- Turns a hand lever's 120° swing into the lift of a spring-loaded tube clamp.
- Datum: shaft axis and the link's middle plane; distances run outwards along the axis, to the right as seen from the front, mm.
- Link: 5 thick, on a Ø4 pressed pin, 7 from the axis. With the lever shut, the pin leans 20° forward of straight up.
- Bronze bushes, 8 bore, lie from 8 to 14 and from 30.7 to 36.7, with 0.3 chamfers. The shaft goes in from the link's side.
- Lever: 6 thick, from 36.8. Its bore is Ø7 with flats 5.5 apart, upright when shut. An M3 screw clamps its split hub on the shaft.
- Round the crank, the carrier comes down to 11.4 above the axis, and a wall stands 12 behind it.
- A Ø5.95 guide rod slides upright past the shaft, its axis 22.5 out and 6.5 in front of the shaft's.
- Loads: 264 N at the pin; 2.4 N·m from the lever.
- Enclosed, occasionally damp. 300 a year.

With the link overhung from both bushes, the inner one carries 264 × 33.7 / 22.7 = 392 N, about 9 MPa on its unchamfered length. The journals therefore matter most. I use 17-4PH bar, bought aged: it is harder than a free-cutting stainless and needs no heat treatment after turning.

Disc and shaft are one piece. The disc is 21 mm across and 5 mm thick. It leaves 1.5 mm of metal outside the pin hole and clears the carrier by 0.9 mm. The hole is 3.97 mm for a press fit.

Journals are 7.95 mm in diameter. Between the bushes the shaft drops to 6 mm, which clears the guide rod by 0.5 mm; at 7.95 mm it would overlap the rod by 0.45 mm. It also means that only the running lengths need a fine size. That neck sees 98 MPa in bending and 56 MPa in torsion, 137 MPa if both ever met. The outer end is 6.96 mm with milled flats 5.46 mm apart, so the lever fits only at the right angle or half a turn off.

CAD program (CadQuery, mm):

```python
"""Crankshaft. Along z, from the crank's face; x is up when the lever is shut."""

import math

import cadquery as cq

RECESS_X = 36.5  # floor of the lever's recess
LEVER_X, LEVER_T = RECESS_X + 0.3, 6
STUB_D, STUB_FLATS, STUB_PLAY = 7, 5.5, 0.04
CRANK_R, CRANK_LEAN, CRANK_D, CRANK_X, CRANK_T = 7, 20, 21, 2.9, 5  # shut, it rests 8 degrees past dead centre
JOURNAL_D = 7.95
NECK_D = 6
NECK_XS = (17.5, 27.5)
LINK_PIN_HOLE = 3.97


def turned(*outline):
    """A round piece from its (radius, z) outline."""
    return cq.Workplane("XZ").polyline(outline).close().revolve(360, (0, 0), (0, 1))


neck, stub, end = [x - CRANK_X for x in NECK_XS], LEVER_X - CRANK_X, LEVER_X + LEVER_T - CRANK_X
r, tip = JOURNAL_D / 2, (STUB_D - STUB_PLAY) / 2
shaft = turned((0, 0), (CRANK_D / 2, 0), (CRANK_D / 2, CRANK_T), (r, CRANK_T), (r, neck[0]), (NECK_D / 2, neck[0]), (NECK_D / 2, neck[1]),
               (r, neck[1]), (r, stub), (tip, stub), (tip, end - 0.4), (tip - 0.4, end), (0, end))

flat = (STUB_FLATS - STUB_PLAY) / 2
flat_y = (flat + STUB_D) / 2
flats = (
    cq.Workplane("XY", origin=(0, 0, stub))
    .pushPoints([(0, flat_y), (0, -flat_y)])
    .rect(2 * STUB_D, STUB_D - flat)
    .extrude(LEVER_T)
)

lean = math.radians(CRANK_LEAN)
pin_hole = (
    cq.Workplane("XY")
    .moveTo(CRANK_R * math.cos(lean), CRANK_R * math.sin(lean))
    .circle(LINK_PIN_HOLE / 2)
    .extrude(CRANK_T)
)

result = shaft.cut(flats).cut(pin_hole)
```
